- Small side stop that keeps a plate carrier in line with the edge of its table while the carrier is screwed down. Three sit on two adjoining edges of each table.
- Datum: axis of an M3 thread in the middle of the table's edge; z up, mm. The table is 6.35 thick, so its top is at z 3.2.
- The carrier's foot stands on the table 0.2 inside the edge. It is 11 high, with its highest 2.5 rounded.
- From z 16.2 upward the carrier overhangs the edge by 2.
- A button-head screw, M3 x 6, head 5.7 across, holds the stop.
- A hand pushes the carrier against it with about 10 N.
- Wet deck. 720 a year.

The table's edge already gives the line, so the stop only has to carry that plane upward. A flat strip does this without a bend.

It is 8 wide, which supports the 5.7 screw head, and 17 high. Its lower end is level with the table's underside. The top ends at z 13.8, under the overhang at 16.2, and covers the whole straight part of the foot, 8.5 high.

I cut it by laser from 304 sheet, 0.91 thick, and tumble it to take off the burrs. It needs no coating on a wet deck.

With 10 N at mid-contact, 7.4 above the screw's axis, the moment is 74 N mm. Across the 3.4 hole, where 4.6 of width is left, the stress is 74 / (4.6 x 0.91² / 6) = 117 MPa, below the steel's yield. Corners of R1.5 are kind to fingers.

The model, in CadQuery:

```python
"""Nest clip, drawn flat: the origin is on the screw's axis at the table's edge, y is the brief's z (up), and z points outward from the edge."""

import cadquery as cq

TABLE_T = 6.35
CLIP_W = 8
CLIP_H = 17
CLIP_T = 0.91
CLEARANCE = {2.5: 2.9, 3: 3.4, 4: 4.5, 5: 5.5, 6: 6.6}

clip = (
    cq.Workplane("XY")
    .center(0, (CLIP_H - TABLE_T) / 2)
    .rect(CLIP_W, CLIP_H)
    .extrude(CLIP_T)
    .edges("|Z")
    .fillet(1.5)
)
clip = clip.cut(cq.Workplane("XY").circle(CLEARANCE[3] / 2).extrude(CLIP_T))

result = clip
```
